The moving half of a robot's lifting column is wanted, 500 times a year. It slides inside a fixed tube that leaves 134 mm in x and 149 mm in y, except that two limit switches reach in to y = 66 and sense the metal that passes them. Positions are from its axis. Two profile rails, 23 mm wide, 22 mm high and 1,180 mm long, run along it on opposite sides with their backs at x = ±37, held by M6 screws every 60 mm. The carriages on them are 70 mm wide. End plates stand 1,185 mm apart, each with M10 screws at (±51, ±51). The upper one also has 8 mm dowels at (35, 44) and (−35, −44); their holes are reamed through plate and tube together, once the plate is screwed on. A 32 mm lift screw runs up the middle, and its 50 mm nut reaches 60 mm in from below. The robot brings 1,400 N m of tilt and 1,400 N m of twist, which the rails must pass on sideways. Indoor use, dry.

The section is the same over 1,185 mm, and 500 pieces make about 600 m a year, so an extrusion die pays. 6063-T6 extrudes well in a hollow shape like this.

The outside is 129 mm square. On each rail side a recess 74 mm wide makes room for the carriage, and 10 mm of metal behind the rail holds its screws. The inner void is 54 mm wide, which lets the 50 mm nut pass. Solid corners contain the screw ports, so the end plates need no welded blocks. With about 9.9 million mm⁴ in the weaker direction, 1,400 N m gives some 9 MPa. Stiffness, not strength, sets the size.

An extruded face isn't straight enough for a rail, so a groove 2 mm deep is milled over the whole length. It is 23.4 mm wide: the rail is pushed against one flank and the gap is filled with resin. The flanks then take the twist both ways, about 1,400 / 0.096 = 14.6 kN a rail. Anodising finishes it.

The part in CadQuery (millimetres):

```python
"""Inner tube."""

import cadquery as cq

TAP_DRILL = {2.5: 2.05, 3: 2.5, 4: 3.3, 5: 4.2, 6: 5, 8: 6.8, 10: 8.5, 12: 10.2, 16: 14}
POINT = 0.3  # a 118 degree drill's point, times its diameter
OUTER = 163
OUTER_WALL = 7
INNER, INNER_PORT, INNER_L, INNER_ROUND = 129, 51, 1185, 14
GUIDE_H, RAIL_W, RAIL_H, RAIL_L, RAIL_PITCH, RAIL_END, RAIL_SUNK = 36, 23, 22, 1180, 60, 20, 2
BED = 1.5
RECESS_W, WEB = 74, 10
INNER_DOWELS = ((35, 44), (-35, -44))
DOWEL_IN = 10
WALL_X = OUTER / 2 - OUTER_WALL
RAIL_X = WALL_X - BED - GUIDE_H
RECESS_X = RAIL_X + RAIL_SUNK
RAIL_Z = (INNER_L - RAIL_L) / 2  # on the inner tube
RAIL_SCREW_Z = range(RAIL_END, RAIL_L, RAIL_PITCH)


def inner_section():
    """The inner tube's outside, with a recess for the guide on each side."""
    depth = INNER / 2 - RECESS_X
    x = RECESS_X + depth / 2
    recesses = cq.Workplane().pushPoints([(x, 0), (-x, 0)]).rect(depth, RECESS_W).extrude(INNER_L)

    def in_recess(edge):
        return abs(edge.Center().y) < RECESS_W / 2 + 0.1

    return (
        cq.Workplane()
        .rect(INNER, INNER)
        .extrude(INNER_L)
        .edges("|Z")
        .fillet(INNER_ROUND)
        .cut(recesses)
        .edges("|Z")
        .filter(lambda e: in_recess(e) and abs(e.Center().x) < x)
        .fillet(1.5)
        .edges("|Z")
        .filter(lambda e: in_recess(e) and abs(e.Center().x) > x)
        .fillet(3)
    )


def port_holes(d, z, length):
    return (
        cq.Workplane(origin=(0, 0, z))
        .rarray(2 * INNER_PORT, 2 * INNER_PORT, 2, 2)
        .circle(d / 2)
        .extrude(length)
    )


def dowel_hole(d, depth):
    """A blind hole down from the origin, with the drill's point."""
    return (
        cq.Workplane("XZ")
        .polyline([(0, 0), (d / 2, 0), (d / 2, -depth), (0, -depth - POINT * d)])
        .close()
        .revolve(360, (0, 0, 0), (0, 1, 0))
    )


RAIL_ROOM = 0.4  # each rail is pushed against one flank of its groove; resin fills this gap to the other
RAIL_SEAT_W = RAIL_W + RAIL_ROOM


def make_inner_tube():
    """The rails lie in two milled grooves."""
    bore = (
        cq.Workplane()
        .rect(2 * (RAIL_X - WEB), INNER - 2 * 8)
        .extrude(INNER_L)
        .edges("|Z")
        .fillet(5)
    )
    groove_x, groove_y = RAIL_X + RAIL_H / 2, RAIL_ROOM / 2
    grooves = (
        cq.Workplane()
        .pushPoints([(groove_x, groove_y), (-groove_x, -groove_y)])
        .rect(RAIL_H, RAIL_SEAT_W)
        .extrude(INNER_L)
    )
    rail_threads = (
        cq.Workplane("YZ")
        .pushPoints([(0, RAIL_Z + z) for z in RAIL_SCREW_Z])
        .circle(6 / 2)
        .extrude(RAIL_X, both=True)
    )
    tube = (
        inner_section()
        .cut(bore)
        .cut(port_holes(TAP_DRILL[10], 0, INNER_L))
        .cut(grooves)
        .cut(port_holes(10, 0, 3 * 10))
        .cut(port_holes(10, INNER_L - 3 * 10, 3 * 10))
        .cut(rail_threads)
    )
    for x, y in INNER_DOWELS:
        tube = tube.cut(dowel_hole(8, DOWEL_IN + 0.5).translate((x, y, INNER_L)))
    return tube


result = make_inner_tube()
```
